- Houses the battery and electronics at the elbow of a prosthetic forearm, and folds with it by 110°.
- Datum: the elbow's axis; X across, Y to the back, Z up the forearm.
- Above: the forearm's floor at z = 26, with two 2.9 mm tapping screws from above at x = ±21, y = 17.5.
- Beside: flat struts at x = ±31. Below: the limb's guard at z = -50, which the case swings over. In front: the forearm's oval cover, whose inside lies at y = -39 to -45 in the middle.
- Battery 37 x 19 x 68, its long edges rounded to a radius of 5, centred at y = 2, from z = -37.6 up through the floor. It leaves downward, without tools, through a separate hatch that forms the floor and the back below z = -23, held by M3 thumb screws at x = ±24, y = 2.
- Circuit board 51 x 60, its back at y = -11, on 2.2 mm screws at x = ±22.3, z = -32 and 21.
- Converter 21 x 13 x 50, fuse 10 x 12 x 30, battery socket 10 x 5 x 12, and a 2 mm sensor lead from each side.
- Splashes. 30 a year.

The guard 50 mm below the axis limits the height. The case ends at z = -39.6, which leaves 10.4 mm for the hatch's floor, its screw heads and clearance.

Between the struts it is 60 mm wide, which leaves 1 mm on each side. The wall is 2.4 mm.

The battery takes the middle, the board closes the front, and converter and fuse are glued to the back wall behind the battery. Four ribs do two jobs: they carry the board's screws and flank the battery, with a small lip over its front corners. Two rails behind it catch its rounded edges after 1 mm of play, each with a gap for a sensor's lead.

The lower ribs hold brass inserts for the thumb screws. Up to z = 8, cheeks run forward to the cover and shield the board's sides from splashes.

It is PETG, printed on its flat back at 15% fill, with support under the ribs that overhang the hatch's opening.

The part in FreeCAD (millimetres):

```python
"""Elbow case. Here z = 0 lies 108 below the elbow's axis; x and y are measured from the axis."""

import math
import FreeCAD as App
import Part
from FreeCAD import Vector

GAP = 0.3  # between printed faces that move or meet at a seam
LEAD = 0.4  # lead-in chamfer
WALL = 2.4
M3_INSERT = 4.0
PILOT, SMALL_PILOT = 2.3, 1.75  # for tapping screws 2.9 and 2.2
ARM = [(0, 57, 52), (18, 55.5, 51), (44, 52.5, 49), (76, 49.5, 46.5), (85, 47.5, 45.5), (100, 42.5, 43.5), (113, 35, 42), (128, 32, 41),
       (137, 32.5, 41), (160, 37.5, 41.5), (184, 44, 42), (195, 47, 42), (207, 49.5, 42), (227, 48.5, 42), (260, 47, 41.5), (285, 44.5, 40.5),
       (298, 42, 39.5), (320, 37, 35.5)]
ARM_FULLNESS = 2.2
TAIL_R = 44
TAIL_Z = 93.5
FLOOR_Z = 134
SHELL_TOP = 298
CASE_A, CASE_B, CASE_BACK, CASE_Z, CASE_FRONT = 30, 39.5, 33, 66, -14
HATCH_SCREW, HATCH_TOP, LEAD_WAY, LEAD_RISE = (24, 2), 85, (26.5, 20.5, 90), 40
CASE_SCREW, CHIN_HALF, CHIN_TOP, RAIL_X, RAIL_GAP = (21, 17.5), 28.4, 116, (16.5, 18.8), (104, 123)
CHIN_TRIM = [(-21.3, CHIN_TOP), (-32, 97), (-34.9, 85), (-37.4, CASE_Z + WALL)]  # blunts the cheeks' edges
PACK, PACK_Y = (37, 19, 68), 2
PACK_BACK = PACK_Y + PACK[1] / 2
XT30 = (10.2, 5.2, 12)
XT30_AT = (11, 20, 91)
BOARD_Y = -11
BOARD_Z = 102.5
BOARD_HOLES = [(x, y) for x in (-22.3, 22.3) for y in (-26.5, 26.5)]
SIDES = (-1, 1)


def block(x, y, z):
    """A box between two values on each axis."""
    return Part.makeBox(abs(x[1] - x[0]), abs(y[1] - y[0]), abs(z[1] - z[0]), Vector(min(x), min(y), min(z)))


def hole(shape, at, way, d, depth, mouth=0.0):
    """A hole that starts at a point; mouth is the diameter of its countersink or lead-in."""
    shape = shape.cut(Part.makeCylinder(d / 2, depth, at, way))
    if mouth:
        shape = shape.cut(Part.makeCone(mouth / 2, d / 2, (mouth - d) / 2, at, way))
    return shape


def insert_hole(shape, at, way, depth=6):
    return hole(shape, at, way, M3_INSERT, depth)


def prism(points, way):
    return Part.Face(Part.makePolygon(points + points[:1])).extrude(way)


def side_prism(x, points):
    """An outline seen from the side, drawn out between two values of x."""
    return prism([Vector(x[0], y, z) for y, z in points], Vector(x[1] - x[0], 0, 0))


def polar(r, degrees):
    return r * math.cos(math.radians(degrees)), r * math.sin(math.radians(degrees))


def sizes_at(rows, z):
    """A table's sizes at a height, on smooth curves that never overshoot its rows."""
    k = min(max(sum(row[0] <= z for row in rows) - 1, 0), len(rows) - 2)
    step = rows[k + 1][0] - rows[k][0]
    t = (z - rows[k][0]) / step

    def rate(i, column):
        i = min(max(i, 0), len(rows) - 2)
        return (rows[i + 1][column] - rows[i][column]) / (rows[i + 1][0] - rows[i][0])

    def slope(i, column):
        p, q = rate(i - 1, column), rate(i, column)
        return 2 * p * q / (p + q) if p * q > 0 else 0

    return [(1 + 2 * t) * (1 - t) ** 2 * rows[k][c] + t * t * (3 - 2 * t) * rows[k + 1][c] + step * t * (1 - t) * ((1 - t) * slope(k, c) - t * slope(k + 1, c))
            for c in range(1, len(rows[0]))]


def levels(z0, z1, step):
    count = max(round((z1 - z0) / step), 1)
    return [z0 + (z1 - z0) * k / count for k in range(count + 1)]


def closed_section(points, z):
    curve = Part.BSplineCurve()
    curve.interpolate(Points=[Vector(x, y, z) for x, y in points], PeriodicFlag=True, Parameters=[float(k) for k in range(len(points) + 1)])
    return Part.Wire([curve.toShape()])


def oval_point(a, b, degrees):
    c, s = polar(1, degrees)
    r = (abs(c) ** ARM_FULLNESS + abs(s) ** ARM_FULLNESS) ** (-1 / ARM_FULLNESS)
    return a * r * c, b * r * s


def oval(a, b, z):
    return closed_section([oval_point(a, b, 90 + 15 * k) for k in range(24)], z)


def arm_size(z, wall=0.0):
    """Half width and half depth of the arm, or of the room inside a wall."""
    return [v - wall * math.hypot(1, (over - under) / 8) for v, under, over in zip(sizes_at(ARM, z), sizes_at(ARM, z - 4), sizes_at(ARM, z + 4))]


def arm_body(z0, z1, wall=0.0):
    return Part.makeLoft([oval(*arm_size(z, wall), z) for z in levels(z0, z1, 7)], True, False, False, 8)


def lead_way(side):
    """Where a sensor's lead enters the case, and its direction."""
    (x, y, z), (along, up) = LEAD_WAY, polar(1, LEAD_RISE)
    return Vector(side * x, y, z), Vector(-side * along, 0, up)


def hatch_outline(gap):
    """Seen from the side: the case's floor and its lower back."""
    return [(-60, CASE_Z - 1), (-60, CASE_Z + WALL), (PACK_BACK + gap, CASE_Z + WALL), (PACK_BACK + gap, HATCH_TOP - gap), (60, HATCH_TOP - gap), (60, CASE_Z - 1)]


def case_body():
    """Holds the pack, the converter and the board between the struts"""
    def side_view(inset):
        return [(-40, CASE_Z + inset), (CASE_BACK - 9 - inset * 0.4, CASE_Z + inset), (CASE_BACK - inset, CASE_Z + 9 + inset * 0.4), (CASE_BACK - inset, FLOOR_Z + inset), (-40, FLOOR_Z + inset)]

    room = Part.Face(oval(CASE_A - WALL, CASE_B - WALL, CASE_Z)).extrude(Vector(0, 0, 80))
    room = room.common(side_prism((-40, 40), side_view(WALL)))
    for x, y in BOARD_HOLES:  # ribs that carry the board and flank the pack
        room = room.cut(block((math.copysign(PACK[0] / 2 + GAP, x), math.copysign(40, x)), (BOARD_Y, 40 if y > 0 else PACK_BACK),
                              (BOARD_Z + y - 6 if y > 0 else CASE_Z, BOARD_Z + y + 6)))
        face = PACK_Y - PACK[1] / 2  # a lip on each lies over the pack's corner
        lip = [Vector(math.copysign(dx, x), face + dy, BOARD_Z + y - 6) for dx, dy in ((19, 3), (15.2, -0.8), (15.2, -1.9), (19, -1.9))]
        room = room.cut(prism(lip, Vector(0, 0, 12)))
    rail = [(40, HATCH_TOP), (PACK_BACK, HATCH_TOP), (PACK_BACK, RAIL_GAP[0]), (PACK_BACK + 7, RAIL_GAP[0]), (PACK_BACK + 7, RAIL_GAP[1]), (PACK_BACK, RAIL_GAP[1]),
            (PACK_BACK, FLOOR_Z + 5), (40, FLOOR_Z + 5)]
    for side in SIDES:  # the pack lies on two rails, each with a gap for a sensor's lead
        room = room.cut(side_prism((side * RAIL_X[0], side * RAIL_X[1]), rail))
    x, y, z = XT30_AT  # a pad for the pack's socket
    room = room.cut(block((x - XT30[0] / 2, 40), (y + XT30[1] / 2, 40), (z - XT30[2] / 2, z + XT30[2] / 2)))
    room = room.removeSplitter()

    case = Part.Face(oval(CASE_A, CASE_B, CASE_Z)).extrude(Vector(0, 0, FLOOR_Z - CASE_Z))
    case = case.common(side_prism((-40, 40), side_view(0)))
    case = case.cut(room)
    # Open toward the cover; floor and cheeks run on to its inside, and shut the board in
    case = case.cut(block((-40, 40), (-50, CASE_FRONT), (60, 140)))
    chin = block((-CHIN_HALF, CHIN_HALF), (-50, CASE_FRONT), (CASE_Z, CHIN_TOP))
    chin = chin.cut(block((WALL - CHIN_HALF, CHIN_HALF - WALL), (-60, 0), (CASE_Z + WALL, 140)))
    chin = chin.cut(side_prism((-40, 40), [*CHIN_TRIM, (-55, CASE_Z + WALL), (-55, CHIN_TOP + 1)]))
    chin = chin.common(arm_body(TAIL_Z - TAIL_R - 4, SHELL_TOP + 2, WALL + LEAD))
    case = case.fuse(chin).removeSplitter()
    for x, y in BOARD_HOLES:
        case = hole(case, Vector(x, BOARD_Y, BOARD_Z + y), Vector(0, 1, 0), SMALL_PILOT, 7, 2.3)
    for side in SIDES:
        case = hole(case, Vector(side * CASE_SCREW[0], CASE_SCREW[1], FLOOR_Z), Vector(0, 0, -1), PILOT, 8.5, 3)
        at, way = lead_way(side)
        case = hole(case, at - way * 5, way, 3, 13)  # for a sensor's lead
    return case


case = case_body().cut(side_prism((-40, 40), hatch_outline(0)))
for side in SIDES:
    case = insert_hole(case, Vector(side * HATCH_SCREW[0], HATCH_SCREW[1], CASE_Z + WALL), Vector(0, 0, 1), 7)

result = case.removeSplitter()
Part.show(result)
```
